A person of up to 80 kg stands in a walking frame on this left-hand tray, in their own shoe, up to 95 mm wide. The ankle hinge is on the outer side only: a 10 mm threaded pin, 38 mm above the tray's underside, clamps to the tray, and the leg's link runs outside it. A 10 mm peg on the link, 18.5 mm above the pin, has to stop the ankle at 40 degrees toes up and 45 toes down, with 80 N m in a stumble. Pushing off puts 800 N on the ball of the foot, up to 150 mm ahead of the pin, and the shoe's toe must stay free to bend. Three 25 mm straps cross the shoe, 120 and 50 mm ahead of the pin and 46 behind it, each fixed outside and adjusted inside. The yearly need is 40.

One sheet can be floor, hinge lug and strap anchors at once, so I laser cut 3 mm 5052-H32, which bends well, and fold up both sides at a 4 mm inside radius. The tray is 116 mm wide and 220 long, and ends 150 mm ahead of the pin so that the toe can bend.

The folded rims run from end to end and stiffen the floor. They are 16 mm high, and the outer one rises to 30 from the lug to the toe strap's tab. Two windows of 154 × 40 mm under the arch save weight, and the floor stays solid under the ball. I estimate 125 MPa there at push-off, to be tested.

The outer rim rises into a round lug of 27 mm radius with the pin hole and a curved stop slot. 80 N m at 18.5 mm is 4.3 kN, or 144 MPa on 10 × 3 mm. This load also sets the outer rim's height: with toes up, 533 N at the tray's front edge puts 66 N m on it at the lug's front edge, where the windows part it from the inner rim. At 16 mm high, with the 7 mm of floor beside it, its section modulus would be about 170 mm³, which gives 390 MPa, twice the sheet's yield of about 195. At 30 mm it is about 570 mm³, which gives 115 MPa. A 4 mm radius eases the corner where the raised rim meets the lug. Tabs lean with the straps; the outer ones have two rivet holes each, the inner ones a 27 × 4 mm slot.

The part in CadQuery (millimetres):

```python
"""Left foot plate."""

import math
import cadquery as cq

ANKLE_Z = 40
ANKLE_RANGE = (-40, 45)
PIVOT_THREAD = 10
ANKLE_STOP_R = 18.5
ANKLE_PEG = 10
FOOT_W = 116
TREAD_T = 2
FOOT_T = 3
FOOT_BEND_R = 4
TOE_Y, HEEL_Y = -150, 70  # the plate ends just ahead of the ball of the foot, and leaves the shoe's toe free to bend
LUG_R = 27
RIM_H = 16
OUTER_RIM_H = 30  # from the lug to the toe strap's tab, where the ankle's stop bends the outer rim
RIM_R = 4
FOOT_WINDOW, FOOT_WINDOW_X, FOOT_WINDOW_Y = (154, 40), 24, -33  # a pair under the arch
ARCH_W = 25
ARCH_TILT = 30
ARCH_Z = 22
INSTEP_Y = -50
TOE_STRAP_Y = -120
HEEL_STRAP_Y = 46
RIVET_PITCH = 13
RIVET_HOLE = 4.1
TAB_W = 36
TAB_TOP = 10
TAB_SLOT = (-1, 3)


def polar(r, degrees):
    return r * math.cos(math.radians(degrees)), r * math.sin(math.radians(degrees))


def arc_slot(workplane, r, middle, sweep, pin, play):
    """The slot in which a stop pin swings through sweep degrees."""
    sweep -= math.degrees(play / r)
    w = (pin + play) / 2
    a, b = middle - sweep / 2, middle + sweep / 2
    (ax, ay), (bx, by) = polar(r, a), polar(r, b)
    (adx, ady), (bdx, bdy) = polar(w, a - 90), polar(w, b + 90)
    return (
        workplane.moveTo(*polar(r + w, a))
        .threePointArc(polar(r + w, middle), polar(r + w, b))
        .threePointArc((bx + bdx, by + bdy), polar(r - w, b))
        .threePointArc(polar(r - w, middle), polar(r - w, a))
        .threePointArc((ax + adx, ay + ady), polar(r + w, a))
        .close()
        .extrude(FOOT_T)
    )


ARCH_PLACES = [(INSTEP_Y, ARCH_TILT), (TOE_STRAP_Y, ARCH_TILT), (HEEL_STRAP_Y, -ARCH_TILT)]
LENGTH, MIDDLE_Y = HEEL_Y - TOE_Y, (TOE_Y + HEEL_Y) / 2
LOW = FOOT_BEND_R + FOOT_T
AXIS = ANKLE_Z - TREAD_T
INNER_X, OUTER_X = -FOOT_W / 2, FOOT_W / 2 - FOOT_T  # the low x side of each flange


def tab_plane(x, y, tilt):
    return cq.Workplane(cq.Plane((x, y, ARCH_Z - TREAD_T), (0, *polar(1, tilt)), (1, 0, 0)))


def strap_tab(x, y, tilt):
    w, r = TAB_W / 2, 4
    tab = (
        tab_plane(x, y, tilt)
        .moveTo(-w, -TAB_W)
        .lineTo(w, -TAB_W)
        .lineTo(w, TAB_TOP - r)
        .tangentArcPoint((-r, r))
        .lineTo(-w + r, TAB_TOP)
        .tangentArcPoint((-r, -r))
        .close()
        .extrude(FOOT_T)
    )
    above = cq.Workplane(origin=(0, MIDDLE_Y, LOW)).box(2 * FOOT_W, 2 * LENGTH, 2 * ANKLE_Z, centered=(True, True, False))
    return tab.intersect(above)


def ankle_lug():
    # the raised rim ahead of the lug ends within the toe strap's tab
    lug = (
        cq.Workplane("YZ", origin=(OUTER_X, 0, 0))
        .moveTo(TOE_STRAP_Y, LOW)
        .lineTo(LUG_R, LOW)
        .lineTo(LUG_R, AXIS)
        .threePointArc((0, AXIS + LUG_R), (-LUG_R, AXIS))
        .lineTo(-LUG_R, OUTER_RIM_H + RIM_R)
        .tangentArcPoint((-RIM_R, -RIM_R))
        .lineTo(TOE_STRAP_Y, OUTER_RIM_H)
        .close()
        .extrude(FOOT_T)
    )
    pivot = cq.Workplane("YZ", origin=(OUTER_X, 0, AXIS))
    return lug.cut(
        arc_slot(pivot, ANKLE_STOP_R, 90 - sum(ANKLE_RANGE) / 2, ANKLE_RANGE[1] - ANKLE_RANGE[0], ANKLE_PEG, 0.3)
    )


# the floor, with rims that are bent up along both sides and stiffen it from end to end
channel = (
    cq.Workplane(origin=(0, MIDDLE_Y, FOOT_T))
    .box(FOOT_W - 2 * FOOT_T, LENGTH, RIM_H, centered=(True, True, False))
    .edges("|Y and <Z")
    .fillet(FOOT_BEND_R)
)
plate = (
    cq.Workplane(origin=(0, MIDDLE_Y, 0))
    .box(FOOT_W, LENGTH, RIM_H, centered=(True, True, False))
    .edges("|Y and <Z")
    .fillet(FOOT_BEND_R + FOOT_T)
    .cut(channel)
    .edges("|X and >Z")
    .fillet(RIM_R)
)
windows = (
    cq.Workplane()
    .pushPoints([(-FOOT_WINDOW_X, FOOT_WINDOW_Y), (FOOT_WINDOW_X, FOOT_WINDOW_Y)])
    .slot2D(*FOOT_WINDOW, 90)
    .extrude(FOOT_T)
)
plate = plate.cut(windows).union(ankle_lug())

for place in ARCH_PLACES:
    plate = plate.union(strap_tab(INNER_X, *place)).union(strap_tab(OUTER_X, *place))

for place in ARCH_PLACES:
    strap_slot = (
        tab_plane(INNER_X, *place)
        .center(0, sum(TAB_SLOT) / 2)
        .rect(ARCH_W + 2, TAB_SLOT[1] - TAB_SLOT[0])
        .extrude(FOOT_T)
        .edges("|X")
        .fillet(1)
    )
    rivets = (
        tab_plane(OUTER_X, *place)
        .pushPoints([(-RIVET_PITCH / 2, 0), (RIVET_PITCH / 2, 0)])
        .circle(RIVET_HOLE / 2)
        .extrude(FOOT_T)
    )
    plate = plate.cut(strap_slot).cut(rivets)

pivot_hole = cq.Workplane("YZ", origin=(OUTER_X, 0, AXIS)).circle(PIVOT_THREAD / 2).extrude(FOOT_T)

result = plate.cut(pivot_hole)
```
